A cinema camera on a drone is kept from the rotors' vibration by a deck on six soft mounts. This part is the deck plate. One per aircraft, 60 a year, used dry.

Coordinates in mm from the aircraft's middle, x forward, y left:
- Soft mounts at (123, ±22), (58, ±36) and (−6, ±32). Each grips a 3 thick plate through a 9 hole, with 15 wide flanges above and below.
- Two upright camera cheeks, 6 thick, stand at y ±20 from x 8 to 104. M3 threads in their lower edge at x 18, 52 and 92.
- A receiver holder, M3 from below, at (103, ±6).
- The roof of the body lies 4.5 below, and the deck may sink 3.
- A pilot camera swings up ahead of x 122, within 10 of the centre line.
- Leads rise from the body past the deck's level: the receiver's, 1.6 thick, at (81, 1), and two, 2 thick, at (27, ±34): the right one to the camera, the left one to the video link behind it.

At 3 g the camera presses with 60 N at x 103, of which each front mount takes about 20 N.

The mounts fix the thickness at 3 mm, and all the work is in one plane. I rout the plate from phenolic laminate, which is light and does not shield the receiver.

Each mount gets an ear of 11 mm radius. That supports the whole 15 mm flange and leaves a 6.5 mm ring round the hole. Between the ears the edge draws in to 28 mm from the centre line, just outside the cheeks. At the nose it stops short in the middle, clear of the pilot camera.

The deck can sink 3 mm of the 4.5 mm below it, so no screw head may hang down. All eight screw holes are countersunk from the underside, which also keeps the countersinking to one face.

The front mounts bend the plate most at the receiver's screws: 40 N × 20 mm / (42.6 × 3²/6) = 13 MPa, low for this laminate. Two windows between the cheeks save weight where little load passes, and the front one lets the receiver's lead through. The leads to the camera and the video link pass outside the drawn-in edges.

The part in OpenSCAD (millimetres):

```openscad
// Floating plate. Its countersinks face down, toward the roof of the body.

$fn = 96;

CLEAR = 3.4;  // M3
SINK = 6.72;  // ISO 10642 head, M3
NOTCH_X = 122;
NOTCH_Y = 11.5;
NOSE_POST = [123, 22];
DAMPER_NECK = 9;
FLOAT_T = 3;
NUT_DAMPERS = [[58, 36], [-6, 32]];
EAR_R = 11;
FLOAT_WAIST = 28;
FLOAT_WINDOWS = [[22, 0, 40, 24], [68, 0, 34, 24]];  // x, y, length, width
RECEIVER_X = 103;
RECEIVER_SCREW_Y = 6;
CHEEK_T = 6;
CHEEK_Y = 17;
CHEEK_SCREWS = [18, 52, 92];
eps = 0.01;

function both(points) = [for (p = points, side = [1, -1]) [p.x, side * p.y]];

DAMPERS = both(concat([NOSE_POST], NUT_DAMPERS));
CHEEK_HOLES = both([for (x = CHEEK_SCREWS) [x, CHEEK_Y + CHEEK_T / 2]]);
RECEIVER_HOLES = both([[RECEIVER_X, RECEIVER_SCREW_Y]]);

function mirrored(half) =
    concat(half, [for (i = [len(half) - 1:-1:0]) [half[i].x, -half[i].y]]);

module windows(rows, radius = 3) {
    for (w = rows)
        translate([w[0], w[1]])
            offset(r = radius)
                square([w[2] - 2 * radius, w[3] - 2 * radius], center = true);
}

module float_edge() {
    mid = NUT_DAMPERS[0];
    rear = NUT_DAMPERS[1];
    // Fillet the inner corners, where the ears meet the plate
    offset(r = -3) offset(delta = 3) {
        polygon(mirrored([
            [NOTCH_X - 4, NOTCH_Y + 3],
            NOSE_POST,
            [NOSE_POST.x - 6, FLOAT_WAIST],
            [mid.x + 24, FLOAT_WAIST],
            [mid.x, mid.y + 8],
            [mid.x - 22, FLOAT_WAIST],
            [rear.x + 22, FLOAT_WAIST],
            [rear.x, rear.y + 8],
            [rear.x - 6, rear.y - 4]
        ]));
        for (p = DAMPERS)
            translate(p) circle(EAR_R);
    }
}

// Screw hole with a 90 degree countersink, open at the underside
module countersink_from_below() {
    translate([0, 0, -eps])
        cylinder(h = FLOAT_T + 2 * eps, d = CLEAR);
    translate([0, 0, -eps])
        cylinder(h = SINK / 2 + eps, r1 = SINK / 2 + eps, r2 = 0);
}

difference() {
    linear_extrude(FLOAT_T)
        difference() {
            float_edge();
            windows(FLOAT_WINDOWS, 5);
            for (p = DAMPERS)
                translate(p) circle(d = DAMPER_NECK);
        }
    for (p = concat(CHEEK_HOLES, RECEIVER_HOLES))
        translate(p) countersink_from_below();
}
```
